On a toy's upright main shaft one gear takes in the motor's power and passes some of it on. The shaft is 2 mm steel with two flats 1.5 apart, 5 mm long, of which the top 0.6 tapers away; heights here start at the foot of the flats. The driving pinion (acetal, 10 teeth, module 0.5, shift +0.3) stands 11 mm away from 2.5 to 5.5 and must be reduced 3.4 to 1. A second acetal gear, 34 teeth with shift −0.3, also 11 mm away, lies from 0.1 to 2.1 and must turn 3.4 times slower than the shaft. A fixed boss at 5.3 closes the space above, and other gears turn just below 0. At stall the shaft takes 36 N mm; in running it turns at 940 rpm. 100,000 a year.

Both ratios are 3.4 at the same centres, so the part is a 34-tooth wheel over a 10-tooth pinion, moulded as one in PA6 to run against acetal.

- Shifts of −0.3 and +0.3 match the mates and keep the centres at 11. The positive shift also thickens the small pinion's teeth and leaves 1 mm of wall round the bore.
- The pinion is 3 long and the wheel 2 wide. Together they fill 5 of the 5.3 mm under the boss, which keeps the gear on its flats without a clip.
- The bore is 2.05 with flats 1.55 apart, a slip fit for assembly from above. At stall each flat is loaded over half its width, 0.66 × 4.4 mm, at an arm of 0.44: 36 / (2 × 0.44) / 2.9 = 14 MPa on average and twice that at the edge, which PA6 bears.
- Tooth force on the wheel is 36 / 8.5 = 4.2 N.
- The round sides of the bore have a lead-in at both ends.

The part in CadQuery (millimetres):

```python
"""Main gear. It slips on to the main shaft's flats, and the fixed boss above keeps it there. The foot of the flats lies at z = 29.1 here."""

import math
import cadquery as cq

SHAFT_D = 2
SEAT_D = 2.05
SHAFT_FLATS = 1.5
MODULE = 0.5
BACKLASH = 0.1
PINION, GEAR = (10, 0.3), (34, -0.3)  # teeth and profile shift, in both meshes, which keep a contact ratio of 1 with their centres 0.23 too far apart
GEAR_W = 2
MAIN_Z = (29.1, 32.1)
COVER_Z = 34.6


def polar(radius, degrees):
    return radius * math.cos(math.radians(degrees)), radius * math.sin(math.radians(degrees))


def involute(angle):
    return math.tan(angle) - angle


def half_tooth(module, gear, radius):
    """Half the angle that a 20 degree involute tooth takes up at that radius."""
    teeth, shift = gear
    pressure = math.radians(20)
    base = module * teeth / 2 * math.cos(pressure)
    thick = module * (math.pi / 2 + 2 * shift * math.tan(pressure)) - BACKLASH / 2
    return thick / (module * teeth) + involute(pressure) - involute(math.acos(min(base / radius, 1)))


def spur(module, gear, z0, z1):
    """A spur gear from z0 to z1, with a tooth on +x."""
    teeth, shift = gear
    pitch = module * teeth / 2
    root, tip = pitch - module * (1.2 - shift), pitch + module * (1 + shift)
    while 2 * tip * half_tooth(module, gear, tip) < 0.26 * module:
        tip -= 0.01
    foot = max(pitch * math.cos(math.radians(20)), root + 0.05)

    def flank(radius, side, turn):
        return polar(radius, turn + side * math.degrees(half_tooth(module, gear, radius)))

    step = 360 / teeth
    wheel = cq.Workplane("XY", origin=(0, 0, z0)).moveTo(*flank(root, -1, 0))
    for i in range(teeth):
        turn = i * step
        wheel = (
            wheel.lineTo(*flank(foot, -1, turn))
            .spline([flank(foot + (tip - foot) * k, -1, turn) for k in (0.15, 0.4, 0.7, 1)], includeCurrent=True)
            .lineTo(*flank(tip, 1, turn))
            .spline([flank(foot + (tip - foot) * k, 1, turn) for k in (0.7, 0.4, 0.15, 0)], includeCurrent=True)
            .lineTo(*flank(root, 1, turn))
            .threePointArc(polar(root, turn + step / 2), flank(root, -1, turn + step))
        )
    return wheel.close().extrude(z1 - z0)


def bore(d, z0, z1):
    """A hole along z for a steel pin, with a lead-in at both ends."""
    return (
        cq.Workplane("XZ")
        .polyline([(0, z0), (d / 2 + 0.15, z0), (d / 2, z0 + 0.3), (d / 2, z1 - 0.3), (d / 2 + 0.15, z1), (0, z1)])
        .close()
        .revolve(360, (0, 0, 0), (0, 1, 0))
    )


def double_gear(heights, hole):
    return (
        spur(MODULE, PINION, *heights)
        .union(spur(MODULE, GEAR, heights[1], heights[1] + GEAR_W))
        .cut(hole)
    )


hole = bore(SEAT_D, MAIN_Z[0], MAIN_Z[1] + GEAR_W).intersect(
    cq.Workplane("XY").box(2 * SHAFT_D, SHAFT_FLATS + SEAT_D - SHAFT_D, COVER_Z, centered=(True, True, False))
)

result = double_gear(MAIN_Z, hole)
```
